Small coils round the beam tube of an electron microscope scan the beam and correct its shape. Design the former that holds one set of four: two opposite pairs at right angles.

The beam tube is Ø8, and the bore round it Ø30. Each coil is flat, 13 wide, 19 long and 4 thick, and stands lengthwise along the beam. Four sets are stacked in the objective lens, one every 28 mm, each centred on the next. A fifth stands alone in the condenser. The lowest of the four must be turned by 45° against the three above it. The leads of the lower sets pass the upper ones on their way out at the top, in four lanes 12.6 mm from the axis.

The coils carry fast scan currents, so nothing near them should take up eddy currents. They are in air and are glued in. The condenser's set lies below a gun that is baked at 150 °C. With five in each microscope, that makes 300 a year.

Metal would carry eddy currents and distort a fast scan, so the former is plastic. PEEK also stands the heat below a gun baked at 150 °C.

Its body is a 14 mm square, 20 mm long, with one coil on each side. The coils' outer corners then reach 12.8 mm from the axis, inside the bore's 15. A round flange, Ø29.9 × 3, centres the former in the bore, and a Ø8.2 hole clears the beam tube.

The flange has four notches, 5 mm wide, between the coils. Leads from below run up through them. Above the square the body narrows to Ø13 for 5 mm, which gives each coil's own leads room to cross to a notch.

On top stands a spigot, Ø11 × 1.2, which fits a recess under the next former's flange. Because it is round, the lowest set can be turned by 45° before gluing, and one design serves all five places. The three sets above it must keep their notches in line, as a turned flange would close the lanes to the leads from below. Turning gives the round seats, then square and notches are milled.

The model, in CadQuery:

```python
"""Scan former."""

import cadquery as cq

liner_d = 8
core_bore = 30
former_w, former_flange, former_pitch, scan_coil, wire_lane = 14, 3, 28, (13, 19, 4), 12.6


def former_disc():
    """A flange that centres in the core's bore, with four notches for the leads and a seat for the former under it."""
    disc = (
        cq.Workplane("XY")
        .circle((core_bore - 0.1) / 2)
        .circle((liner_d + 0.2) / 2)
        .extrude(former_flange)
        .cut(cq.Workplane("XY").circle(11.1 / 2).extrude(1.5))
    )
    notch = (
        cq.Workplane("XY")
        .center(wire_lane + 3.6, 0)
        .rect(12, 5)
        .extrude(former_flange)
        .edges("|Z")
        .fillet(2.4)
    )
    for turn in range(45, 360, 90):
        disc = disc.cut(notch.rotate((0, 0, 0), (0, 0, 1), turn))
    return disc


def make_scan_former():  # carries two pairs of coils
    body = (
        cq.Workplane("XY", origin=(0, 0, former_flange))
        .rect(former_w, former_w)
        .extrude(scan_coil[1] + 1)
        .edges("|Z")
        .fillet(1)
    )
    neck = cq.Workplane("XY", origin=(0, 0, former_flange)).circle(13 / 2).extrude(former_pitch - former_flange)
    spigot = cq.Workplane("XY", origin=(0, 0, former_pitch)).circle(11 / 2).extrude(1.2)
    bore = cq.Workplane("XY").circle((liner_d + 0.2) / 2).extrude(former_pitch + 2)
    return former_disc().union(body).union(neck).union(spigot).cut(bore)


result = make_scan_former()
```
